- Holds a depth camera in the chin of a robot's upper deck, and frames its window.
- The camera has rounded ends and measures 82 x 15 mm, 18 mm deep, 45 g. Two M3 threads in its back stand 45 mm apart. Its USB-C plug, 12.35 x 6.5 mm, leaves at one end, 13.5 mm behind the camera's face.
- The window in the chin is 88 x 21 mm with 7 mm corners. The chin is ABS, sloped so that the camera looks 43.5 degrees below the horizontal. In plan its surface curves with a radius of 386 mm at the bottom edge and 412 at the top.
- At mid-width the camera's face must lie at least 1 mm below the surface, and everywhere it must be safe from knocks.
- A shell passes close above: further back than 4 mm, nothing may stand higher than the camera's own top.
- Visible, indoors. 200 a year.

The rim has to lie on a surface that slopes and changes its radius. Printing in PA12 follows it directly, and 200 a year wouldn't repay a mould.

The body is a sleeve of 87.4 x 20.4 mm that enters the window with at least 0.3 mm all round. Its rim, 94 x 25 mm, covers the cut edge, corners included. Its front is flat, so it stands about 1 mm proud in the middle and 3 mm at the ends. Its back follows the chin and is bonded to it.

Inside, the camera has 0.3 mm of play and sits against a 2 mm floor, which leaves its face 2.3 mm below the rim's front and about 1.2 mm below the chin's surface at mid-width. Two 3.4 mm holes in the floor take the M3 screws from behind. One end is cut open, 13.2 x 9 mm, so that the plug passes.

More than 4 mm behind the surface the upper wall is left out altogether, which keeps the sleeve below the camera's top and clear of the shell.

The part in build123d (millimetres):

```python
"""Top camera bezel. Behind its rim it is open on top, where the upper shell passes over it."""

from math import atan2, cos, radians, sin, tan
from build123d import *

CAMERA, CAMERA_SCREWS, CAMERA_SUNK = (82, 15, 18), 22.5, 1.5
CAMERA_WINDOW = (88, 21)
DECK_Z = 417
CREASE_Z = 437
DECK_SIDE, DECK_HEADING, DECK_SIDE_L, DECK_TAIL_R = (252, -40), 88, 126, 171
DECK_NOSE = {"chin": (-283, 160), "crease": (-302, 135), "top": (-249, 195)}     # front, and radius of the corner
DECK_DRAFT = 1
CHIN_DRAFT = 0.8
X = Vector(1, 0, 0)
Z = Vector(0, 0, 1)
UP = (Align.CENTER, Align.CENTER, Align.MIN)
CUT = Mode.SUBTRACT
SIDES = (1, -1)
CLEAR = {3: 3.4, 4: 4.5, 5: 5.5, 6: 6.6}     # ISO 273 medium


def chain(start, heading, moves):
    """Arcs (centre, radius, first heading, last heading) of a path of straights (a length) and left turns (radius, angle)."""
    here, arcs = Vector(start), []
    for move in moves:
        if isinstance(move, tuple):
            radius, angle = move
            arcs.append((here - outward(heading) * radius, radius, heading, heading + angle))
            heading += angle
            here = arcs[-1][0] + outward(heading) * radius
        else:
            here += outward(heading + 90) * move
    return arcs


def outward(heading):
    return Vector(sin(radians(heading)), -cos(radians(heading)))


def on_arc(arc, heading, inset=0):
    return arc[0] + outward(heading) * (arc[1] - inset)


def plan(arcs, inset=0, z=0):
    """The face inside a left half of arcs and its mirror image; straights close the gaps."""
    spans = [[on_arc(a, h, inset) + Z * z for h in (a[2], (a[2] + a[3]) / 2, a[3])] for a in arcs]
    other = [[Vector(-p.X, p.Y, p.Z) for p in s[::-1]] for s in spans[::-1]]
    spans = [[other[-1][0], spans[0][0], spans[0][2]], *spans[1:], *other[:-1]]
    edges = []
    for span, following in zip(spans, spans[1:] + spans[:1]):
        edges.append(Edge.make_three_point_arc(*span))
        if (following[0] - span[2]).length > 1e-4:
            edges.append(Edge.make_line(span[2], following[0]))
    return Face(Wire(edges))


def deck_arcs(front, corner):
    """Outline of the upper deck: three arcs from the nose to the side, a straight and the tail."""
    turns = [(0, 20), (20, 70), (70, DECK_HEADING)]
    a, b, c = (outward(last) - outward(first) for first, last in turns)
    rest = Vector(DECK_SIDE) - Vector(0, front) - b * corner
    nose, flank = rest.cross(c).Z / a.cross(c).Z, a.cross(rest).Z / a.cross(c).Z
    bends = [(r, last - first) for r, (first, last) in zip((nose, corner, flank), turns)]
    return chain((0, front), 0, [*bends, DECK_SIDE_L, (DECK_TAIL_R, 180 - DECK_HEADING)])


def outline(points, plane=Plane.XY):
    """A face through corners (u, v) or (u, v, radius)."""
    corners, spans, edges = [Vector(p[0], p[1]) for p in points], [], []
    for k, (p, here) in enumerate(zip(points, corners)):
        a, b = (corners[k - 1] - here).normalized(), (corners[(k + 1) % len(points)] - here).normalized()
        radius, half = p[2] if len(p) > 2 else 0, radians(a.get_angle(b) / 2)
        spans.append([here + a * radius / tan(half), here + (a + b).normalized() * (radius / sin(half) - radius), here + b * radius / tan(half)] if radius else [here])
    for span, following in zip(spans, spans[1:] + spans[:1]):
        if len(span) > 1:
            edges.append(Edge.make_three_point_arc(*span))
        if (following[0] - span[-1]).length > 1e-4:
            edges.append(Edge.make_line(span[-1], following[0]))
    face = Face(Wire(edges))
    return (face if face.normal_at().Z > 0 else -face).transform_shape(plane.reverse_transform)


def block(xs, ys, zs, mode=Mode.ADD):
    (x0, x1), (y0, y1), (z0, z1) = sorted(xs), sorted(ys), sorted(zs)
    with Locations((x0, y0, z0)):
        Box(x1 - x0, y1 - y0, z1 - z0, align=Align.MIN, mode=mode)


def frame_at(at, way, x_dir=None):
    return Location(Plane(origin=at, z_dir=way, x_dir=x_dir))


def pegs(places, d, z0, z1, mode=Mode.ADD):
    """Cylinders along the z of each place."""
    with Locations(*places):
        with Locations((0, 0, min(z0, z1))):
            Cylinder(d / 2, abs(z1 - z0), align=UP, mode=mode)


def bores(places, d, z0, z1):
    pegs(places, d, z0, z1, CUT)


def slab(points, plane, start, end, mode=Mode.ADD):
    """Extrudes corners on a plane between two offsets."""
    extrude(outline(points, plane.offset(start)), end - start, dir=plane.z_dir, mode=mode)


def rounded(u0, u1, v0, v1, r):
    return [(u0, v0, r), (u1, v0, r), (u1, v1, r), (u0, v1, r)]


def stadium(w, h, plane, start, end, mode=Mode.ADD):
    with BuildSketch(plane.offset(start)) as sketch:
        SlotOverall(w, h)
    extrude(sketch.sketch, end - start, dir=plane.z_dir, mode=mode)


def ruled(*faces):
    return Solid.make_loft([f.outer_wire() for f in faces], ruled=True)


def pair(half, z=0):
    return [Pos(s * half, 0, z) for s in SIDES]


TOP_LEAN = atan2(DECK_NOSE["chin"][0] - DECK_NOSE["crease"][0], CREASE_Z - DECK_Z)
TOP_CAMERA = frame_at((0, (DECK_NOSE["chin"][0] + DECK_NOSE["crease"][0]) / 2 + 0.2, (DECK_Z + CREASE_Z) / 2), (0, -cos(TOP_LEAN), -sin(TOP_LEAN)), X)


def camera_bezel(skin):
    """The seat of a depth camera, with its screw holes and the slot for its plug; the rim follows the skin."""
    (wide, high, deep), (across_, up) = CAMERA, CAMERA_WINDOW
    floor = -CAMERA_SUNK - deep
    with BuildPart() as bezel:
        stadium(across_ + 6, up + 4, Plane.XY, -4, 0.8)
        add(skin, mode=CUT)
        stadium(across_ - 0.6, up - 0.6, Plane.XY, floor - 2, 0.8)
        stadium(wide + 0.6, high + 0.6, Plane.XY, floor, 1, CUT)
        bores(pair(CAMERA_SCREWS), CLEAR[3], floor - 2, floor)
        slab(rounded(wide / 2 - 7, across_ / 2, -6.6, 6.6, 0), Plane.XY, floor, floor + 9, CUT)      # USB-C, overmould 12.35 x 6.5
    return bezel.part


def chin_section(z, inset=0):
    share = (z - DECK_Z) / (CREASE_Z - DECK_Z)
    front, corner = (a + (b - a) * share for a, b in zip(DECK_NOSE["chin"], DECK_NOSE["crease"]))
    return plan(deck_arcs(front, corner), inset + CHIN_DRAFT + ((CREASE_Z - DECK_Z) * tan(radians(DECK_DRAFT)) - CHIN_DRAFT) * share, z)


wide, high, deep = CAMERA
with BuildPart() as bezel:
    add(camera_bezel(TOP_CAMERA.inverse() * ruled(chin_section(DECK_Z - 5), chin_section(CREASE_Z + 5))))
    block((-wide, wide), (high / 2 - 3, high), (-2 * deep, -4), CUT)

result = bezel.part
```
